The stationary spiral of a dry vacuum pump compresses air, oxygen and damp gas, and closes the housing. Sizes in mm; x runs forward from the housing face; angles anticlockwise from the right, seen from the front.

- Orbiting wall: 4 thick, x −16 to 15, ten half circles of radii 8 to 80, throw 4; clockwise outward, seen from the front; at mid-orbit the upper ones are centred 8 right of the axis, the lower ones on it.
- Housing: bore 200; at radius 111, M6 screws at ±52° and ±128°, 5 dowel at 180°; shim 0.1 to 0.3; O-ring 202 × 3.
- Tip seal: 1.9 wide, 2 thick.
- Exhaust valve, on axis: pad 16 across, shut at x 27; cover M33 × 1.5, seated at x 58.
- Exhaust fitting: M27 × 1.5, leftward, x 42, 19 below axis, seat 107 out.
- Ballast spindle: 20 across, radial, x 47, 144°; feeds a part-compressed pocket.
- Also at 144°: M4 stop screw at radius 101, head seated at x 70.2; 4 detent ball, spring and M5 set screw at radius 93, flush at x 72; radial check valve at x 42, its seat 8.7 across from radius 80 to 88, with a 6 ball and a 5 spring from radius 64.
- Cowl: M5 screws, x 77, radius 94, 164° and 344°.
- Fan, 150 across, ahead of x 65.
- 1 bar across any wall.
- 4,000 yearly.

The orbiting wall sets the channel: 4 + 2 × 4 = 12 mm for its sweep, plus 0.15 mm at each flank, makes 12.3 mm. At a pitch of 16 mm that leaves a fixed wall of 3.7 mm. One bar over its 31 mm height gives 6 × (0.1 × 31² / 2) / 3.7² = 21 N/mm² at the root.

I forge it in aluminium 6061-T6, which carries heat well to sixteen fins in the fan's air. Fins, valve boss and port ribs have 3° draft. The register is then turned, and spiral and ports are milled, so the channel ends are round.

The tip-seal groove is 2.2 mm wide and narrows to 1.8 mm at each half turn, where it grips the strip. With a 0.2 mm shim the O-ring has 2.25 mm of height, a 25% squeeze.

Ballast air enters by a 3 mm hole. The 4 mm wall that crosses it is wider, so apart from the tip gap the hole never joins two pockets.

CAD program (CadQuery, mm):

```python
"""Fixed scroll. Gas enters the channel at the rim and leaves by the valve on the axis.

z here is the brief's x, with z = 0 on the housing face, and names in _X are lengths along it.
The program's own x points right and its y up, seen from the front."""

from math import cos, degrees, radians, sin, tan
import cadquery as cq

FORGE_DRAFT = 3
STOCK = 2
THROW, WRAP, WRAP_H, HALF_TURNS, GAP = 4, 4, 31, 10, 0.15  # the gap is before anodising; at the tips it is gauged, and set by the shim
STEP = THROW + WRAP
FIXED_WRAP = cq.Location((STEP, 0, 0), (0, 0, 1), 180)  # the fixed wall is the orbiting one, half a turn on
CHANNEL = WRAP + 2 * (THROW + GAP)
SEAL_GROOVE = 2.2
SEAL_DEEP = 1.95
PINCH, PINCH_L = 1.8, 4  # the groove narrows at each half turn, and keeps the seal from dropping out
GROOVE_START = 70
GROOVE_SHORT = 92
ORBIT_X = -16
TIP_X, FLOOR_X, BACK_X = ORBIT_X + GAP, ORBIT_X + GAP + WRAP_H, 25
REGISTER_D, REGISTER_PLAY, FLANGE_D, FLANGE_T, MOUTH_L = 200, 0.08, 234, 12, 76
SHIM = 0.2
LEAD_IN = 1
BOLT_R, BOLT_ANGLES, DOWEL_ANGLE = 111, (52, 128, 232, 308), 180
GROOVE_W = 4
GROOVE_H = 2.25
STRETCH = 1
BODY_RING = 202
PORT_M = 27
COVER_M = 33
FINE = 1.5
PORT_L = 11
GLAND_OVER = 5
GLAND_H = 1.5
EXHAUST = (42, -107, -19)
BALLAST_X, BALLAST_ANGLE, BALLAST_FACE, BALLAST_FLOOR, BALLAST_D, BALLAST_OFF = 47, 144, 106, 88, 20, 5
SEAT_H = 8
SEAT_D = 8.8
DETENT_R = 93
STOP_R = 101
STOP_X = 70.2
PAD_X = 72
VALVE_SEAT_X = 27
VALVE_TOP_X = 58
VALVE_D = 8
CHECK_FLOOR = 64
CHECK_TOP = BALLAST_FLOOR - SEAT_H
FEED_X = BALLAST_X - BALLAST_OFF
FIN_PITCH = 17.6
COWL_L = 80
COWL_WALL = 3
COWL_SCREWS = [(-90, 1.5 * FIN_PITCH), (90, -1.5 * FIN_PITCH)]


def polar(r, angle):
    return r * cos(radians(angle)), r * sin(radians(angle))


EXHAUST_PORT = cq.Plane((EXHAUST[1], EXHAUST[2], EXHAUST[0]), (0, 0, 1), (-1, 0, 0))
BALLAST_PORT = cq.Plane((0, 0, BALLAST_X), (0, 0, 1), (*polar(1, BALLAST_ANGLE), 0))


def rod(d, z0, z1, at=(0, 0), plane="XY"):
    return cq.Workplane(plane).workplane(offset=z0).center(*at).circle(d / 2).extrude(z1 - z0)


def brick(x0, x1, y0, y1, z0, z1, plane="XY"):
    return (
        cq.Workplane(plane)
        .workplane(offset=z0)
        .center((x0 + x1) / 2, (y0 + y1) / 2)
        .rect(x1 - x0, y1 - y0)
        .extrude(z1 - z0)
    )


def post(d, z0, z1, at=(0, 0), draft=FORGE_DRAFT):
    """A drafted round, d across at its free end z1."""
    h = z1 - z0
    cone = cq.Solid.makeCone(d / 2 + h * tan(radians(draft)), d / 2, h, cq.Vector(*at, z0), cq.Vector(0, 0, 1))
    return cq.Workplane(obj=cone)


def ring_groove(bore, z):
    r = (bore + STRETCH) / 2
    return cq.Workplane("XY", origin=(0, 0, z)).circle(r + GROOVE_W).circle(r).extrude(GROOVE_H)


def port(thread, deep, plane):
    """A tapped port below z = 0, with the gland of its O-ring."""
    return [
        rod(thread + GLAND_OVER, -GLAND_H, 0, plane=plane),
        rod(thread, -PORT_L - 2, 0, plane=plane),
        rod(thread - FINE, -deep, 0, plane=plane),
    ]


def spiral_point(k, angle, offset=0):
    """A point of half turn k, which runs clockwise and outward, so many degrees from its start."""
    x, y = polar(STEP * (k + 1) + offset, 180 * (k + 1) - angle)
    return x + STEP * (1 - k % 2), y


def spiral_arcs(start=0, short=0):
    return [(k, start * (k == 0), 180 - short * (k == HALF_TURNS - 1)) for k in range(HALF_TURNS)]


def between_pinches():
    ends = [degrees(PINCH_L / 2 / STEP / (k + 1)) for k in range(HALF_TURNS)]
    return [(k, a + ends[k], b - ends[k]) for k, a, b in spiral_arcs(0, GROOVE_SHORT)[1:]]


def spiral(width, z0, z1, arcs=spiral_arcs()):
    """A band with round ends along the scroll's centre line."""
    r = width / 2
    first, start, _ = arcs[0]
    last, _, end = arcs[-1]
    band = cq.Workplane("XY", origin=(0, 0, z0)).moveTo(*spiral_point(first, start, r))
    for k, a, b in arcs:
        band = band.threePointArc(spiral_point(k, (a + b) / 2, r), spiral_point(k, b, r))
    band = band.sagittaArc(spiral_point(last, end, -r), r)
    for k, a, b in reversed(arcs):
        band = band.threePointArc(spiral_point(k, (a + b) / 2, -r), spiral_point(k, a, -r))
    return band.sagittaArc(spiral_point(first, start, r), r).close().extrude(z1 - z0)


def seal_groove(z):
    return [spiral(PINCH, z, z + SEAL_DEEP, spiral_arcs(GROOVE_START, GROOVE_SHORT))] + [
        spiral(SEAL_GROOVE, z, z + SEAL_DEEP, [arc]) for arc in between_pinches()
    ]


def ridge(plane, width, top, r0, r1, at=(0, 0)):
    """A round-backed rib on the fixed scroll's back, along +z of a port, whose +x is the forging's pull."""
    r, low = width / 2, FLANGE_T - 2 - top
    a, foot = polar(r, 90 - FORGE_DRAFT), r - low * tan(radians(FORGE_DRAFT + 0.2))
    high = r + 1
    lean = (high - low) * tan(radians(FORGE_DRAFT))
    drafted_ends = (
        cq.Workplane("XZ")
        .polyline([(low, r0), (low, r1), (high, r1 - lean), (high, r0 + lean)])
        .close()
        .extrude(foot + 1, both=True)
    )
    rib = (
        cq.Workplane("XY", origin=(0, 0, r0 - 1))
        .moveTo(*a)
        .threePointArc((r, 0), (a[0], -a[1]))
        .lineTo(low, -foot)
        .lineTo(low, foot)
        .close()
        .extrude(r1 - r0 + 2)
        .intersect(drafted_ends)
    )
    return cq.Workplane(obj=rib.val().moved(cq.Location(plane) * cq.Location((*at, 0))))


def fixed_scroll_back():
    """The forged back: fins, valve boss, port ribs and cowl posts"""
    back = post(REGISTER_D - 4, FLANGE_T - 2, BACK_X).union(post(50, BACK_X, VALVE_TOP_X + STOCK))
    for at in COWL_SCREWS:
        back = back.union(post(12, FLANGE_T - 2, COWL_L - COWL_WALL + STOCK, at))
    back = (
        back.union(ridge(EXHAUST_PORT, 38, EXHAUST[0], -26, 4))
        .union(ridge(EXHAUST_PORT, 24, EXHAUST[0] - 3, -112, -15, (-3, 4)))
        .union(ridge(BALLAST_PORT, 30, BALLAST_X, 72, BALLAST_FACE + 4))
        .union(ridge(BALLAST_PORT, 16, FEED_X, 15, 85, (-BALLAST_OFF, 0)))
        .union(ridge(BALLAST_PORT, 14, BALLAST_X + 20, 83, BALLAST_FACE + 5, (20, 0)))
    )
    fin = cq.Workplane("XY", origin=(68, 0, BACK_X)).slot2D(54, 7).extrude(28, taper=FORGE_DRAFT)
    for angle in (*range(0, 121, 15), *range(240, 331, 15)):
        back = back.union(fin.rotate((0, 0, 0), (0, 0, 1), angle))
    return back


feed = (-BALLAST_OFF, 0)
top = COWL_L - COWL_WALL

body = (
    rod(REGISTER_D - REGISTER_PLAY, TIP_X, SHIM)
    .faces("<Z")
    .edges()
    .chamfer(LEAD_IN)
    .union(rod(FLANGE_D, SHIM, FLANGE_T))
    .union(fixed_scroll_back().intersect(rod(FLANGE_D, 0, 90)))
    .cut(spiral(CHANNEL, TIP_X, FLOOR_X))
    .cut(brick(-STEP * HALF_TURNS - CHANNEL / 2, -STEP * HALF_TURNS + CHANNEL / 2, 0, MOUTH_L, TIP_X, -1))
)
for groove in seal_groove(TIP_X):
    body = body.cut(groove.val().moved(FIXED_WRAP))

cuts = [ring_groove(BODY_RING, 0)]
cuts += [rod(6.6, 0, FLANGE_T, polar(BOLT_R, a)) for a in BOLT_ANGLES]
cuts += [rod(5.03, 0, FLANGE_T, polar(BOLT_R, DOWEL_ANGLE))]
cuts += [rod(VALVE_D, 0, VALVE_SEAT_X), rod(56, VALVE_TOP_X, VALVE_TOP_X + 5)]
cuts += port(COVER_M, VALVE_TOP_X - VALVE_SEAT_X, cq.Plane.named("XY", (0, 0, VALVE_TOP_X)))
cuts += port(PORT_M, 17, EXHAUST_PORT)
cuts += [
    rod(14, EXHAUST[1], 0, (-3, 4), EXHAUST_PORT),
    brick(FLANGE_T - EXHAUST[0], 30, -25, 25, 0, 9, EXHAUST_PORT),
]
cuts += [
    rod(BALLAST_D, BALLAST_FLOOR, 120, plane=BALLAST_PORT),
    brick(FLANGE_T - BALLAST_X, 40, -20, 20, BALLAST_FACE, 120, BALLAST_PORT),
    brick(PAD_X - BALLAST_X, 40, -9, 9, 80, 120, BALLAST_PORT),
]
cuts += [
    rod(SEAT_D, CHECK_TOP, BALLAST_FLOOR, feed, BALLAST_PORT),
    rod(7, CHECK_FLOOR + 3, BALLAST_FLOOR, feed, BALLAST_PORT),
    rod(5.3, CHECK_FLOOR, BALLAST_FLOOR, feed, BALLAST_PORT),
    rod(4, 30, CHECK_FLOOR, feed, BALLAST_PORT),
    rod(3, 0, FEED_X, polar(33, BALLAST_ANGLE)),
]
cuts += [
    rod(d, x, PAD_X, polar(r, BALLAST_ANGLE))
    for d, x, r in ((4, BALLAST_X, STOP_R), (7.5, STOP_X, STOP_R), (4.2, BALLAST_X, DETENT_R), (5, PAD_X - 7, DETENT_R))
]
for at in COWL_SCREWS:
    cuts += [rod(16, top, top + 5, at), rod(5, top - 11, top, at)]

for cut in cuts:
    body = body.cut(cut)

result = body
```
